A robot's harness has to be clamped at four places between its joints, so that motion at one joint doesn't pull on the next. Design the clamp; the same one goes everywhere. Each place has a flat land with two M4 threads, 68 mm apart. The bundle is up to 14 loose lines, 3 to 5.5 mm thick, nested in two rows about 46 mm wide. Two firm sponge pads, each 45 × 14 × 6 mm, press on them, one from the land and one from above. With no lines in place the pads should just touch, so that even the thinnest line is gripped. The lines include air tubes, which mustn't be crushed, and edges mustn't cut the sleeves. It sits inside a sealed housing. 1,600 a year.

A bridge over the bundle, bent from one strip, does the whole job. I use 1.5 mm galvanised sheet, laser cut, bent four times and deburred; inside a sealed housing the zinc is protection enough.

The two pads fix the height. Twice 6 mm gives 12 mm under the crown, so they meet when empty and every line is pressed by its own thickness. Because the feet bottom on the land, tightening the screws further can't crush the air tubes.

The inside width is 46 mm, for the nested rows, and the breadth is 14 mm, the same as the pads, so the crown backs the sponge from edge to edge. The feet reach 40 mm from the middle, with 4.5 mm holes 68 mm apart. An M4 head there stays 4.5 mm clear of the bend, so it sits flat.

CAD program (CadQuery, mm):

```python
"""Cable saddle."""

import cadquery as cq

CLEARANCE = {3: 3.4, 4: 4.5, 5: 5.5, 6: 6.6, 8: 9, 12: 13.5}

SADDLE_W, SADDLE_H, SADDLE_B, SADDLE_T, SADDLE_SPAN, SADDLE_L = 46, 12, 14, 1.5, 68, 80

t, inside, foot = SADDLE_T, SADDLE_W / 2, SADDLE_L / 2
top = SADDLE_H + t

# half of the bent strip, with radius t inside each bend and 2 * t outside
saddle = (
    cq.Workplane("XZ")
    .moveTo(0, SADDLE_H)
    .lineTo(inside - t, SADDLE_H)
    .tangentArcPoint((inside, SADDLE_H - t), relative=False)
    .lineTo(inside, 2 * t)
    .tangentArcPoint((inside + 2 * t, 0), relative=False)
    .lineTo(foot, 0)
    .lineTo(foot, t)
    .lineTo(inside + 2 * t, t)
    .tangentArcPoint((inside + t, 2 * t), relative=False)
    .lineTo(inside + t, top - 2 * t)
    .tangentArcPoint((inside - t, top), relative=False)
    .lineTo(0, top)
    .close()
    .extrude(SADDLE_B / 2, both=True)
    .mirror("YZ", union=True)
)

# clearance holes for the M4 screws
holes = (
    cq.Workplane("XY")
    .workplane(offset=-1)
    .rarray(SADDLE_SPAN, 1, 2, 1)
    .circle(CLEARANCE[4] / 2)
    .extrude(t + 2)
)

result = saddle.cut(holes)
```
